Design the standing body of a table tennis ball launcher. It carries 4.2 kg plus 35 N from a hand. Positions are in mm from the launcher's turning axis, x rearward; heights are above the table.

- Top at 140: bearing housing on legs at (6, ±55) and (26, ±46); deck over x 20 to 270, screwed at (80, ±65) and (244, ±66).
- Ball duct and cables rise within x -40 to 56, y ±38, and need the front wall open from height 98 up; duct lugs at (70, 49) and (85, -11), height 96.
- Feed bowl: (140, ±68) and (228, ±68), height 108. Above it the hopper's seat needs radius 75 about x 184.
- Circuit board, height 45: (54, ±60), (124, -60), (104, 60).
- Bottom plate with the feet, top at 13.5: screws at (34, ±61) and (257, ±44), height 16.5.
- Rear wall, height 30: 8 mm jack at y -18, 19 x 12.7 switch at y 16.
- Front: a 40 mm wide tongue enters at height 13.7 to 15.8.

10,000 a year, indoors.

Most neighbours fasten to this body from inside, at many heights, so one moulding that brings its own bosses beats a frame with brackets. At 10,000 a year a mould with slides is justified. ABS is tough enough indoors and gives a clean visible surface.

The body is an open-bottomed box, 303 x 180 mm at the foot, with walls of about 2.5 mm, up to 3.6 in the sides above the recesses, down to 1.9 in the recesses and 1.5 at the foot, below the ledge. Board and bottom plate hang far below the roof, so their eight posts are hollow: 13 mm across where they begin above a solid screw boss, with 1.9 mm walls. Solid posts would cool slowly and sink the top. They are cored from above, and the deck hides their mouths.

A ledge round the inside stands on the bottom plate, so weight and hand load reach the feet without passing through the screws. Arches that end 11 mm above the table separate the feet. The side recesses and the two panel holes lie across the mould's pull and take three slides.

The model, in CadQuery:

```python
"""Base shell."""

import cadquery as cq
from math import asin, degrees, radians, sqrt, tan

WALL = 2.5
DRAFT = 1.0
BORE = 43  # ball duct
BOSS, PILOT, CLEAR = 6.5, 2.3, 3.2  # for 2.9 thread-forming screws
POST, POST_DRAFT, POST_WALL = 13, 1.4, 1.9  # hollow posts that hang from the base's roof
SOLE, ARCH, TOP = 2, 11, 140
BASE = [(SOLE, -21, 282, 90, 27), (71, -19.9, 278.5, 88, 27), (TOP, -18.8, 275, 84, 27)]
BASE_ROOM = [(z, z / 64 - 18.5, 279.5 - z / 20, half, 24.5) for z, half in ((SOLE - 1, 87.5), (36, 86.8), (71, 85), (110, 82.4), (TOP + 1, 81.6))]
REBATE = 1  # the ledge that stands on the bottom plate
CROWN = [(-6, -75), (272, -82.5), (272, 82.5), (-6, 75)]  # flat of the top, inside its bevel
BEVEL = 0.75
SIDE_ARCH, END_ARCH = (52, 239), 62  # between the feet
BROW = [(26, 30), (64, 79), (85, 101), (101, 110), (124, 114), (180, 115), (275, 115)]  # upper edge of the side recess
BROW_FOOT = [(36, 28), (72, 70), (95, 90), (112, 98), (134, 103), (182, 106), (275, 110)]
RECESS_Y, RECESS_LEAN = 89.2, 3.8  # its floor at 36 above the table, and the floor's lean
THROAT_X, THROAT_Y, THROAT_Z = 56, 38, 98  # opening for the ball duct and cables
PLATE_POSTS, PLATE_POST_Z = [(x, s * y) for x, y in ((34, 61), (257, 44)) for s in (1, -1)], 16.5  # the rear pair keeps clear of the hopper's seat
TONGUE_Y = 20
TONGUE_Z = ARCH + WALL + 0.2
JACK_Y = -18
SWITCH_Y = 16
PANEL_Z = 30
DECK_SCREWS = [(x, s * y) for x, y in ((80, 65), (244, 66)) for s in (1, -1)]
BOARD_X = 90
BOARD_Z = 45
BOARD_HOLES = [(60, 36), (-60, 36), (60, -34), (-60, -14)]
FEED_X = 184
FINGER_R = 71.1
FINGER_T = 2.6
POCKET_R = 44
FLOOR_Z = 65  # floor of the feed bowl
BOWL_TOP = FLOOR_Z + BORE
DUCT_Z = FLOOR_Z + BORE / 2
DUCT_TURN = degrees(asin(POCKET_R / FEED_X))
BOWL_SCREWS = [(x, s * 68) for x in (140, 228) for s in (1, -1)]
LUG_X, LUG_Y, LUG_Z = 80, 31, DUCT_Z + 9.5
LEGS = [(x, s * y) for x, y in ((6, 55), (26, 46)) for s in (1, -1)]
DUCT = cq.Location(cq.Vector(0, 0, 0), cq.Vector(0, 0, 1), DUCT_TURN)


def rod(x, y, z, d, length, draft=0):
    """A round upright post or hole; with draft it narrows as it goes."""
    at = cq.Vector(x, y, z)
    if draft:
        return cq.Solid.makeCone(d / 2, d / 2 - length * tan(radians(draft)), length, at)
    return cq.Solid.makeCylinder(d / 2, length, at)


def section(z, front, rear, half, r):
    """A level rounded rectangle of eight edges."""
    k = r * (1 - sqrt(0.5))
    return (
        cq.Workplane("XY", origin=(0, 0, z))
        .moveTo(rear, half - r)
        .threePointArc((rear - k, half - k), (rear - r, half))
        .lineTo(front + r, half)
        .threePointArc((front + k, half - k), (front, half - r))
        .lineTo(front, r - half)
        .threePointArc((front + k, k - half), (front + r, -half))
        .lineTo(rear - r, -half)
        .threePointArc((rear - k, k - half), (rear, r - half))
        .close()
        .val()
    )


def tub(rows, ruled=False):
    return cq.Workplane(obj=cq.Solid.makeLoft([section(*row) for row in rows], ruled))


def inset(rows, by):
    return [(z, front + by, rear - by, half - by, r - by) for z, front, rear, half, r in rows]


def roof(drop):
    """The bevel round the base's top; it fades toward the rear."""
    depth = 200
    face = cq.Face.makeFromWires(cq.Wire.makePolygon([cq.Vector(x, y, 0) for x, y in CROWN], close=True))
    face = face.fillet2D(26, [v for v in face.Vertices() if v.X > 0])
    face = face.fillet2D(18, [v for v in face.Vertices() if v.X < -5.9])
    top = face.outerWire()
    rims = [
        top.offset2D(h * BEVEL - drop / 2 + 0.01)[0].translate(cq.Vector(0, 0, TOP - drop - h))
        for h in (depth, 0)
    ]
    return cq.Workplane(obj=cq.Solid.makeLoft(rims, True))


def recess(side):
    """The swept recess in the base's side."""
    rims = []
    for curve, out in ((BROW, 3.4), (BROW_FOOT, 0)):
        spots = [
            cq.Vector(x, side * (RECESS_Y + out - (z - 36) * tan(radians(RECESS_LEAN))), z)
            for x, z in (*curve, (curve[-1][0], curve[0][1]))
        ]
        rims.append(
            cq.Wire.assembleEdges(
                [
                    cq.Edge.makeSpline(spots[:-1], parameters=[0, 58, 88, 106, 129, 180, 275]),
                    cq.Edge.makeLine(spots[-2], spots[-1]),
                    cq.Edge.makeLine(spots[-1], spots[0]),
                ]
            )
        )
    outer = rims[0].translate(cq.Vector(0, side * 10, 0.5))
    return cq.Workplane(obj=cq.Solid.makeLoft([outer, *rims], True))


# The gaps between the feet
side_arch = (
    cq.Workplane("XZ", origin=(0, 140, 0))
    .polyline([(SIDE_ARCH[0] - 1, SOLE - 1), (SIDE_ARCH[1] + 1, SOLE - 1), (SIDE_ARCH[1] - 8, ARCH), (SIDE_ARCH[0] + 8, ARCH)])
    .close()
    .extrude(280)
    .edges("|Y and >Z")
    .fillet(6)
)
end_arch = (
    cq.Workplane("YZ", origin=(-70, 0, 0))
    .polyline([(-END_ARCH - 1, SOLE - 1), (END_ARCH + 1, SOLE - 1), (END_ARCH - 6, ARCH), (-END_ARCH + 6, ARCH)])
    .close()
    .extrude(390)
    .edges("|X and >Z")
    .fillet(6)
)

tongue_notch = (
    cq.Workplane("XY", origin=(-20, 0, SOLE))
    .rect(20, 2 * (TONGUE_Y + 0.8))
    .extrude(TONGUE_Z + 2.4 - SOLE, taper=DRAFT)
)

throat = (
    cq.Workplane(cq.Plane(origin=((THROAT_X - 40) / 2, 0, TOP + 1), xDir=(1, 0, 0), normal=(0, 0, -1)))
    .placeSketch(cq.Sketch().rect(THROAT_X + 40, 2 * THROAT_Y).vertices().fillet(12))
    .extrude(TOP + 1 - THROAT_Z, taper=DRAFT)
)

# Panel holes: 8 for the 5.5 x 2.1 jack, 19 x 12.7 for the rocker switch
jack_holes = (
    cq.Workplane("YZ", origin=(279.5 - PANEL_Z / 20 - 1.5, 0, 0))
    .moveTo(JACK_Y, PANEL_Z)
    .circle(8.3 / 2)
    .moveTo(SWITCH_Y, PANEL_Z)
    .rect(19.1, 12.9)
    .extrude(8)
)

base_body = tub([*BASE[:2], (TOP + 1, *BASE[2][1:])]).intersect(roof(0))
base_room = tub(BASE_ROOM, True).intersect(roof(WALL))
rebate = tub(inset(BASE_ROOM[:2], -REBATE), True).intersect(
    cq.Workplane("XY").box(400, 300, ARCH + WALL, centered=(True, True, False)).translate((130, 0, 0))
)

base = (
    base_body.cut(base_room)
    .cut(rebate)
    .cut(side_arch)
    .cut(end_arch)
    .cut(recess(1))
    .cut(recess(-1))
    .cut(tongue_notch)
)

# Screw bosses and hollow posts under the roof, and what is cored out of them
under = TOP - WALL
outside, inside = [], []
lugs = [(DUCT * cq.Location(cq.Vector(LUG_X, s * LUG_Y, 0))).toTuple()[0][:2] for s in (1, -1)]
for (x, y), low in [(p, BOWL_TOP) for p in BOWL_SCREWS] + [(p, LUG_Z) for p in lugs]:
    outside.append(rod(x, y, low, BOSS + 0.5, under + 1 - low, -DRAFT))
    inside += [rod(x, y, low, PILOT, 8.5), rod(x, y, low + 10, 4, TOP - low, -DRAFT)]
for x, y in DECK_SCREWS:
    outside.append(rod(x, y, TOP - 10, BOSS, 9, -DRAFT))
    inside.append(rod(x, y, TOP - 8.5, PILOT, 8.5))
posts = [(x, y, PLATE_POST_Z) for x, y in PLATE_POSTS] + [(BOARD_X - v, -u, BOARD_Z) for u, v in BOARD_HOLES]
for x, y, low in posts:
    floor = low + 8
    outside += [rod(x, y, floor, POST, TOP - 1 - floor, -POST_DRAFT), rod(x, y, low, BOSS, 8, -DRAFT)]
    inside += [rod(x, y, floor + 2, POST - 2 * POST_WALL, TOP - floor, -POST_DRAFT), rod(x, y, low, PILOT, 8.5)]
base = base.union(cq.Workplane("XY").newObject(outside)).cut(cq.Workplane("XY").newObject(inside))

# Openings in the roof and the rear wall
feed_hole = rod(FEED_X, 0, under - 1, 2 * (FINGER_R + FINGER_T + 1.5), 5)
leg_holes = cq.Workplane("XY", origin=(0, 0, under - 1)).pushPoints(LEGS).circle(CLEAR / 2).extrude(5)

result = base.cut(throat).cut(feed_hole).cut(leg_holes).cut(jack_holes)
```
